Design the lowest of three horizontal limbs in a three-phase transformer core. It carries the flux of one coil between two upright yokes.

- Flux: 15.4 V a turn at 60 Hz, no more than 1.7 T clear of the pin holes.
- Yokes: centre lines 418 either side of the limb's middle, 264 deep, and slit to the same width as this limb. Their ends are cut at 45°, and successive sheets are stepped by 4 mm over five positions.
- Coil: its bore is 352 deep and 200 high, with R68 corners. Bands and wedges also need room in it.
- Nothing may project beyond the yokes' outer edges.
- Sheets are stacked over two pins, 500 apart, which slide freely in 8 mm holes.
- Low loss matters, because fan air cools the core.
- Quantity: 150 a year.

The net area must be at least 15.4 / (4.44 × 60 × 1.7) = 340 cm². With a depth of 264 and a stacking factor of 0.96, that asks for a width of 134. I take 138, which gives 1.65 T and leaves about 30 mm above and below in the bore.

The limb is stacked from 0.3 mm grain-oriented steel, sheared from one strip width. Thin sheets limit eddy loss, and the grain runs along the limb with the flux. The 45° ends let the flux turn into the yokes with little travel across the grain.

Each sheet is a trapezoid, 974 on its lower edge and 698 on its upper. Sheets shift along the limb by -8, -4, 0, 4 and 8 mm to match the yokes' steps, so the joints of neighbouring sheets never line up. Tips that would pass the yokes' outer edges are cropped. The two 8 mm pin holes are the only holes, and beside them the flux density rises to 1.65 × 138 / 130 = 1.75 T. No clamp bolt interrupts the flux.

The model, in build123d:

```python
"""Bottom limb."""

from build123d import *

LIMB_W = 138
STACK_Y = 132
STEP_LAP, STEP_LAPS = 4, 5  # each layer of sheets lies one step along from the last, so that all six joints overlap
SHEET_SHIFTS = [(k - STEP_LAPS // 2) * STEP_LAP for k in range(STEP_LAPS)]
BOOKS = 2 * SHEET_SHIFTS  # the steps repeat 169 times through the stack; like sheets are drawn gathered in ten books
YOKE_X = 418
WINDOW_X = YOKE_X - LIMB_W / 2
BACK_X = YOKE_X + LIMB_W / 2
GUIDE_HOLE, GUIDE_PITCH = 8, 500  # for the stacking table's pins


def lamination(corners, long, turn=0):
    """A mitred sheet with two guide holes; its tips are cropped to the core's outline."""
    with BuildSketch(mode=Mode.PRIVATE) as s:
        Polygon(*corners, align=None)
        with Locations(Rot(0, 0, turn)):
            Rectangle(long, 2 * LIMB_W, mode=Mode.INTERSECT)
            with GridLocations(GUIDE_PITCH, 1, 2, 1):
                Circle(GUIDE_HOLE / 2, mode=Mode.SUBTRACT)
    return s.sketch


def bottom_sheet(shift):
    h = LIMB_W / 2
    return lamination([(shift - BACK_X, -h), (shift + BACK_X, -h), (shift + WINDOW_X, h), (shift - WINDOW_X, h)], 2 * BACK_X)


sheet = bottom_sheet

book = 2 * STACK_Y / len(BOOKS)
with BuildPart() as p:
    for k, shift in enumerate(BOOKS):
        with BuildSketch(Plane.XZ.offset(k * book - STACK_Y)):
            add(sheet(shift))
        extrude(amount=book)

result = p.part
```
